Between a 19 mm wide pilot camera and the metal cheek on each side of it there is a gap of 2 mm, which needs a piece that damps vibration, grips the camera at any tilt and stays put itself. The cheek is 5 mm thick and has a window of 12 x 7 mm with 1.5 mm corners, centred 2 mm behind the camera's pivot. An M2 screw through the pivot clamps the camera, and a second M2 screw, 4.6 mm behind it, swings 20° up and down from level. Their heads are 2 mm high, the pivot's has a 0.3 mm washer, and neither may stand out of the cheek. Outdoor use; 6,000 a year.

The piece has to be soft yet keep its shape under a screw, so it is moulded in TPU. A round flange, 15.5 mm across and 2 mm thick, fills the gap and gives the clamp a broad rubbing face.

A plug of 11.95 x 6.95 mm enters the cheek's window and stops the insert turning when the camera is tilted. It is 2.5 mm deep, half the cheek's thickness. The other half hides the screw heads, which need 2.3 mm with the washer.

The pivot hole is 2.2 mm. The second screw runs in a curved slot of the same width whose end centres lie at 19° either way, and the 0.1 mm of play round the screw gives the last degree. The slot is symmetrical about level, so the same moulding fits left and right. The plug has 1° of draft.

The model, in CadQuery:

```python
"""Camera insert. A soft flange between camera and cage, a plug that keys it in the cage's window, and a curved slot for the second screw."""

import math

import cadquery as cq

M2_HOLE = 2.2
DRAFT = 1
TILT_RANGE = (0, 40)
CAMERA_W = 19
CAGE_X = 14
CAGE_T = 5
INSERT_KEY, INSERT_SHIFT, INSERT_FLANGE, INSERT_PLUG, TILT_SCREW = (12, 7), 2, 15.5, 2.5, 4.6
INSERT_T = CAGE_X - CAGE_T / 2 - CAMERA_W / 2


def insert_key(play=0):
    """The cage's window; the head of the camera's second screw meets its flanks at both ends of the tilt."""
    return cq.Sketch().rect(INSERT_KEY[0] - play, INSERT_KEY[1] - play).vertices().fillet(1.5)


sweep = TILT_RANGE[1] - TILT_RANGE[0]
half = math.radians(sweep / 2 - 1)
cos, sin = math.cos(half), math.sin(half)
inner, outer = TILT_SCREW - M2_HOLE / 2, TILT_SCREW + M2_HOLE / 2
# middle of the slot's round end
end_x = TILT_SCREW * cos - M2_HOLE / 2 * sin
end_y = TILT_SCREW * sin + M2_HOLE / 2 * cos

flange = (
    cq.Workplane("XY", origin=(INSERT_SHIFT, 0, 0))
    .circle(INSERT_FLANGE / 2)
    .extrude(-INSERT_T)
)
plug = (
    cq.Workplane("XY", origin=(INSERT_SHIFT, 0, 0))
    .placeSketch(insert_key(0.05))
    .extrude(INSERT_PLUG, taper=DRAFT)
)
hole = cq.Workplane("XY").circle(M2_HOLE / 2).extrude(2 * INSERT_PLUG, both=True)
slot = (
    cq.Workplane("XY")
    .moveTo(outer * cos, -outer * sin)
    .threePointArc((outer, 0), (outer * cos, outer * sin))
    .threePointArc((end_x, end_y), (inner * cos, inner * sin))
    .threePointArc((inner, 0), (inner * cos, -inner * sin))
    .threePointArc((end_x, -end_y), (outer * cos, -outer * sin))
    .close()
    .extrude(2 * INSERT_PLUG, both=True)
)

result = flange.union(plug).cut(hole).cut(slot)
```
